Joins a robot's upper arm tube to the side port of a joint housing, one at each end of the tube. The joint must come off with the tube in place, so access is only from beside the tube.

Datum: the port's inner face and axis; 0° is the locating screw.
- Port: pilot bore Ø109, 6 mm deep, rim Ø114, with a 1 mm O-ring in its chamfered mouth. Twelve M4 threads, 7.8 mm deep, on Ø98 from 15° in steps of 30°.
- Locating screw: M2.5, radial, 2.75 mm above the face, its tip at radius 51.9.
- Tube: end 8 mm above the face, Ø81.9 over 28 mm, then Ø84; bore 74. A 3.05 mm slot in its end at 0° sets its angle.
- A wire grommet, Ø52, stands 1.5 mm out of the face.
- Bending: 294 N·m at an emergency stop.
- 3,000 a year.

The collar carries 294 N·m from a tube into a ring of threads, and the screws have to be reached from beside that tube. Everything but the holes and a notch is round, so I turn it from 6061-T6.

The tube is bonded into a pocket, Ø82 and 28 mm deep, where the moment shears the glue by 294,000 / (π × 41² × 28) = 2.0 MPa. A 3 mm dowel through the floor enters the tube's slot and fixes its angle.

Eight M4 × 25 screws use eight of the twelve threads. Their heads sit 18.5 mm above the face in 7.5 mm recesses, which run out through the flare just outside the Ø89 lip, so a long key passes beside the tube. Bending adds about 1.5 kN to the most loaded screw.

The Ø108.86 spigot centres the collar and carries the O-ring. A notch in it takes the locating screw, and the Ø70 bore clears the grommet.

The part in CadQuery (millimetres):

```python
"""Collar."""

import math
import cadquery as cq

PORT_PLAY = 0.14  # off a spigot that enters a milled port
LEAD_IN = 0.5
EDGE = 0.3
CLEAR = {2: 2.4, 2.5: 2.9, 3: 3.4, 4: 4.5, 5: 5.5, 6: 6.6, 8: 9}


def around(count, first=0):
    return [first + k * 360 / count for k in range(count)]


LOCATOR_D, LOCATOR_LENGTH, LOCATOR_SUNK = 2.5, 5, 0.1

PORT_D = 114
RECESS, SPIGOT_D = 6, 109
COUPLING_CIRCLE, COUPLING_ANGLES = 98, around(12, 15)
LOCATOR_Z = (RECESS - LEAD_IN) / 2

UPPER_BORE, UPPER_SPIGOT, UPPER_LAP = 74, 82, 28
COLLAR_LENGTH, COLLAR_LIP = 30, 89
COLLAR_SCREW_D = 4
COLLAR_SCREW_ANGLES = [a for a in COUPLING_ANGLES if a % 90 != 45]
COLLAR_RECESS = 7.5
COLLAR_GRIP, COLLAR_BORE = 18.5, 70
DOWEL, DOWEL_LENGTH = 3, 12


def collar_profile():
    """From the port's face at z = 0: spigot, full shoulder, hollow flare down to the tube."""
    rim, top, seat = RECESS + EDGE, RECESS + COLLAR_LENGTH, RECESS + COLLAR_LENGTH - UPPER_LAP
    bottom_bore = (COLLAR_BORE / 2, 0)
    bottom_spigot = ((SPIGOT_D - PORT_PLAY) / 2, 0)
    spigot_root = ((SPIGOT_D - PORT_PLAY) / 2, rim)
    shoulder = (PORT_D / 2, rim)
    flare = (PORT_D / 2, rim + 10)
    neck = ((COLLAR_LIP + 1.5) / 2, top - 4.5)
    lip = (COLLAR_LIP / 2, top)
    top_bore = (UPPER_SPIGOT / 2, top)
    seat_root = (UPPER_SPIGOT / 2, seat)
    seat_bore = (COLLAR_BORE / 2, seat)

    half = cq.Sketch().polygon(
        [bottom_bore, bottom_spigot, spigot_root, shoulder, flare,
         neck, lip, top_bore, seat_root, seat_bore, bottom_bore]
    )
    for (r, z), radius in [(flare, 16), (neck, 9)]:
        half = half.reset().vertices(cq.selectors.NearestToPointSelector((r, z, 0))).fillet(radius)
    for (r, z), size in [
        (bottom_bore, LEAD_IN), (bottom_spigot, LEAD_IN), (shoulder, EDGE),
        (lip, EDGE), (top_bore, LEAD_IN), (seat_bore, LEAD_IN),
    ]:
        half = half.reset().vertices(cq.selectors.NearestToPointSelector((r, z, 0))).chamfer(size)
    return half.reset()


def locator_notch():
    """Radius of the notch's round end, its width and its depth."""
    return PORT_D / 2 - LOCATOR_SUNK - LOCATOR_LENGTH, LOCATOR_D + 0.1, LOCATOR_Z + LOCATOR_D / 2 + 0.5


screw_places = [
    (COUPLING_CIRCLE / 2 * math.cos(math.radians(a)), COUPLING_CIRCLE / 2 * math.sin(math.radians(a)))
    for a in COLLAR_SCREW_ANGLES
]
screw_holes = cq.Workplane("XY").pushPoints(screw_places).circle(CLEAR[COLLAR_SCREW_D] / 2).extrude(COLLAR_GRIP)
head_recesses = (
    cq.Workplane("XY", origin=(0, 0, COLLAR_GRIP))
    .pushPoints(screw_places)
    .circle(COLLAR_RECESS / 2)
    .extrude(COLLAR_LENGTH)
)
dowel_hole = cq.Workplane("XY").center((UPPER_BORE + UPPER_SPIGOT) / 4, 0).circle(DOWEL / 2).extrude(DOWEL_LENGTH)

end, width, depth = locator_notch()
notch = (
    cq.Workplane("XY", origin=(end, 0, 0))
    .circle(width / 2)
    .extrude(depth)
    .union(cq.Workplane("XY", origin=(end, 0, 0)).box(6, width, depth, centered=(False, True, False)))
)

collar = (
    cq.Workplane("XZ")
    .placeSketch(collar_profile())
    .revolve(360, (0, 0, 0), (0, 1, 0))
    .cut(screw_holes)
    .cut(head_recesses)
    .cut(dowel_hole)
    .cut(notch)
)

result = collar
```
